A motor turns this piece inside a thin ball bearing, and the piece forces the bearing oval to drive a strain wave gear. Heights count from the bearing's rear face, positive toward the motor.

- Bearing inner ring: bore 25 mm when round, 4 mm wide, outside 26.8 mm. It must become 0.175 mm higher and lower on the radius, with 0.01 mm of press on the diameter, and must not slide off to the rear.
- Motor hub: 11 mm spigot, four M3 screws on a 17 mm circle, from the front. An 11 H7 bore stays open.
- Behind, nine screw heads on a 17 mm circle end at height -1.8 and turn at another speed. The motor's screw tips need room too.
- 0.08 N m, 3,500 rpm on average, thrust up to 50 N either way.
- The shop's grinders make only round shapes.
- 4,000 a year.

The oval is the working surface, and a round grinder cannot make it. It is milled from a C45 slug, together with shoulder, bore and threads in one holding, so the oval stays true to the bore. A ground oval would be truer; each cam is therefore gauged on both axes and matched to a ring.

The ellipse has half axes of 12.68 and 12.33 mm: the 25 mm bore plus the press, with 0.175 mm added and taken away. It is 4 mm long, as the bearing is, which also gives the M3 threads 4 mm. Two of the threads lie on the long axis.

Behind the oval a 0.8 mm shoulder of 26.8 mm stops the bearing's ring. It is only a rim: inside 23 mm the back is recessed. That keeps the full 1.8 mm to the screw heads, where the tips of the motor's screws may stand out a little.

CAD program (CadQuery, mm):

```python
"""Cam. The oval plug of the wave generator, its long axis along X; z = 0 is the shoulder behind the oval."""

import cadquery as cq

BREAK = 0.15
TIGHT = 0.01
M3_CAM = (3, 0.5)
MODULE = 0.175
WAVE = MODULE  # the cam lifts the bearing's inner ring by this, at both ends of its long axis
BORE_D = 11  # H7, takes the motor hub's spigot
CAM_D = 25
CAM_T = 4
CAM_CHAMFER = 0.5
CAM_PCD, CAM_HOLES = 17, 4  # M3, for the motor's hub
CAM_A, CAM_B = (CAM_D + TIGHT) / 2 + WAVE, (CAM_D + TIGHT) / 2 - WAVE
INNER_LAND = 26.8
SHOULDER_H, CAM_RECESS_D = 0.8, 23  # on the cam's back: stop for the inner ring, and room for the motor hub's screws

shoulder = cq.Workplane("XY").circle(INNER_LAND / 2).circle(CAM_RECESS_D / 2).extrude(-SHOULDER_H)

result = (
    cq.Workplane("XY")
    .ellipse(CAM_A, CAM_B)
    .extrude(CAM_T)
    .faces(">Z")
    .edges()
    .chamfer(BREAK)
    .union(shoulder)
    .faces(">Z")
    .workplane()
    .hole(BORE_D)
    .edges(cq.selectors.RadiusNthSelector(0))
    .chamfer(CAM_CHAMFER)
    .faces(">Z")
    .workplane()
    .polarArray(CAM_PCD / 2, 0, 360, CAM_HOLES)
    .hole(M3_CAM[0])
)
```
